Driven along a Tr16 x 4 left-hand screw, this nut carries the top of a lifting arm in an adjustable bench: the arm ends in a fork of two 4 mm steel strips, 29.2 mm apart inside, with 8.15 mm holes, and swings through 41 degrees as the nut travels 77 mm. The thrust along the screw is up to 4.3 kN, the seat's underside is only 14 mm above the screw's axis, and at the end of travel an 18 mm sleeve must stop the nut 9 mm from the fork's pivot axis. The screw is greased, and the yearly need is 20,000.

The nut has to be thread and pivot in one, so it is a cross barrel with a trunnion at each end. It is turned in free-cutting steel 11SMnPb30, then bored and threaded across, and zinc plated.

The barrel is 23 mm in diameter, which leaves 2.5 mm under the seat and 3.25 mm of wall beside the thread at mid-depth. Its 28 mm length leaves 1.2 mm in the fork, room for scatter in the strips' bends. Flats 9 mm from the axis meet the stop sleeve; both are alike, so either can face it.

Between the countersinks 14 mm of thread remain, 3.5 turns or about 308 mm² of flank: 14 MPa at 4.3 kN, modest for greased steel.

The 8 mm trunnions carry half the thrust each, 2.15 kN on 8 x 4 mm, or 67 MPa. Grooves 7.6 mm in diameter take circlips outside the strips.

The model, in FreeCAD:

```python
"""Left nut."""

from math import radians, tan

import FreeCAD as App
import Part
from FreeCAD import Vector

THREAD_D, PITCH, FLANK, CREST_GAP = 16, 4, 15, 0.25
GROOVE_FLOOR = 1.4  # gives pitch diameters of 13.74 on the screw and 14.26 in the nuts
CORE_D = THREAD_D - PITCH
BARREL_D, BARREL_L, NUT_FLAT, NUT_CHAMFER = 23, 28, 9, 1  # either flat can meet the stop sleeve
TRUNNION_D, TRUNNION_CHAMFER = 8, 0.5
CLIP_D = 7.6
CLIP_GROOVE = 0.9
CLIP_EDGE = 1.8
ARM_T = 4
FORK_PLAY = 1.2  # of the nut in its fork, and of the fork between the circlips: room for the scatter of both cranks
NUT_CLIP = BARREL_L / 2 + ARM_T + FORK_PLAY


def cut_thread(body, floor, mouth, first, turns):
    """Cuts a left-hand trapezoidal groove about z, between two radii; it crosses +x at z = first."""
    wide = GROOVE_FLOOR / 2 + abs(mouth - floor) * tan(radians(FLANK))
    helix = Part.makeLongHelix(PITCH, turns * PITCH, (THREAD_D - PITCH / 2) / 2, 0, True)
    points = [(floor, -GROOVE_FLOOR / 2), (mouth, -wide), (mouth, wide), (floor, GROOVE_FLOOR / 2)]
    profile = Part.makePolygon([Vector(x, 0, z) for x, z in points + points[:1]])
    groove = Part.Wire(helix.Edges).makePipeShell([profile], True, True)
    return body.cut(groove.translated(Vector(0, 0, first)))


def trunnion(groove):
    """A pivot along +y, with a circlip groove that begins at y = groove."""
    r, end = TRUNNION_D / 2, groove + CLIP_GROOVE + CLIP_EDGE
    points = [(0, 0), (r, 0), (r, groove), (CLIP_D / 2, groove), (CLIP_D / 2, groove + CLIP_GROOVE), (r, groove + CLIP_GROOVE),
              (r, end - TRUNNION_CHAMFER), (r - TRUNNION_CHAMFER, end), (0, end)]
    profile = Part.makePolygon([Vector(x, y, 0) for x, y in points + points[:1]])
    return Part.Face(profile).revolve(Vector(0, 0, 0), Vector(0, 1, 0), 360)


pivot = trunnion(NUT_CLIP)
barrel = Part.makeCylinder(BARREL_D / 2, BARREL_L, Vector(0, -BARREL_L / 2, 0), Vector(0, 1, 0))
rims = [edge for edge in barrel.Edges if isinstance(edge.Curve, Part.Circle)]
nut = barrel.makeChamfer(NUT_CHAMFER, rims)
nut = nut.fuse([pivot, pivot.mirror(Vector(0, 0, 0), Vector(0, 1, 0))])
nut = nut.common(Part.makeBox(2 * BARREL_D, 2 * BARREL_L, 2 * NUT_FLAT, Vector(-BARREL_D, -BARREL_L, -NUT_FLAT)))

core = Part.makeCylinder(CORE_D / 2, 2 * NUT_FLAT, Vector(0, 0, NUT_FLAT), Vector(0, 0, -1))
sink_r = THREAD_D / 2  # also the depth of a 90 degree countersink
top_sink = Part.makeCone(0, sink_r, sink_r, Vector(0, 0, NUT_FLAT - sink_r))
bottom_sink = Part.makeCone(sink_r, 0, sink_r, Vector(0, 0, -NUT_FLAT))
nut = nut.cut(core).cut(top_sink).cut(bottom_sink)

result = cut_thread(nut, THREAD_D / 2 + CREST_GAP, CORE_D / 2 - 0.5, -3 * PITCH, 6)
Part.show(result)
```
